This is the cylinder of an oil damper that delays part of a switch's opening stroke, 1,000 a year; it swings on two welded pivots with 11.9 mm spigots, on one axis across its mid-length, between plates 136 mm apart. Measured along the cylinder from that axis, a 24.96 mm piston, 10 mm long with a 4 mm collar above it, moves its lower face from +13.8 to −23.8 mm on a 10 mm rod, and caps with M27 × 1.5 threads reach 10 mm in from each end over flat copper rings of 32 mm. Oil should pass the piston freely while its lower face is between +5 and 0 mm, but only through the piston's own jet above +10 and below −5 mm, and the spring behind it pushes with 1.7 kN.

The bypass has to open and close by position, so I let the piston itself be the valve. Two 4 mm ports in the wall, at −3 and +17.5 mm, are joined by a gallery outside the bore. Oil goes round while the piston lies between them, and stops when it covers or passes one.

A square bar makes this simple. I saw 35 mm S355 to 84 mm and bore it 25 mm. The flat side takes the gallery, 8 mm wide and 3 mm deep, ready for a welded lid, and leaves 2 mm of floor over the bore. Two other sides get 12 mm sockets, 2 mm deep, for the pivots.

With the caps in, 64 mm remains, which leaves 4 mm beyond the collar and 8 mm below the piston. The pressure is 1.7 kN / 412 mm² = 4.1 MPa. At the threads, where 4 mm of wall is left, that gives about 14 MPa. The bore is finished after welding, so heat can't leave it out of round.

CAD program (build123d, mm):

```python
"""Damper body."""

from build123d import *

UP = (Align.CENTER, Align.CENTER, Align.MIN)
CUT = Mode.SUBTRACT
SIDES = (-1, 1)
STOP_SPIGOT = 12
DAMPER_W = 35
DAMPER_L = 84
DAMPER_BORE = 25
PIVOT_SPIGOT = 2
DAMPER_THREAD = 27
DAMPER_PITCH = 1.5
DAMPER_TAP = 12
BYPASS_PORTS = (-3, 17.5)
BYPASS_D = 4
GALLERY_W = 8
GALLERY_H = 3
GALLERY_AT = sum(BYPASS_PORTS) / 2


def aim(origin, way, x_dir=None):
    """A place whose z runs along way."""
    return Location(Plane(origin=origin, x_dir=x_dir, z_dir=way))


def side(s, x, y, z):
    """A place whose z points left (s = -1) or right, with its y upward."""
    return aim((x, y, z), (s, 0, 0), (0, s, 0))


GALLERY = aim((0, DAMPER_W / 2, GALLERY_AT), (0, 1, 0), (1, 0, 0))

with BuildPart() as body:
    Box(DAMPER_W, DAMPER_W, DAMPER_L)
    Hole(DAMPER_BORE / 2)
    with Locations([(0, 0, s * DAMPER_L / 2) for s in SIDES]):
        Hole(DAMPER_THREAD / 2, DAMPER_TAP)
        Hole((DAMPER_THREAD - DAMPER_PITCH) / 2, DAMPER_TAP + 2 * DAMPER_PITCH)
    with Locations([side(s, s * DAMPER_W / 2, 0, 0) for s in SIDES]):
        Hole(STOP_SPIGOT / 2, PIVOT_SPIGOT)
    with BuildSketch(Plane(GALLERY)):
        SlotCenterToCenter(BYPASS_PORTS[1] - BYPASS_PORTS[0], GALLERY_W, rotation=90)
    extrude(amount=-GALLERY_H, mode=CUT)
    with Locations([aim((0, 0, z), (0, 1, 0)) for z in BYPASS_PORTS]):
        Cylinder(BYPASS_D / 2, DAMPER_W, align=UP, mode=CUT)

result = body.part
```
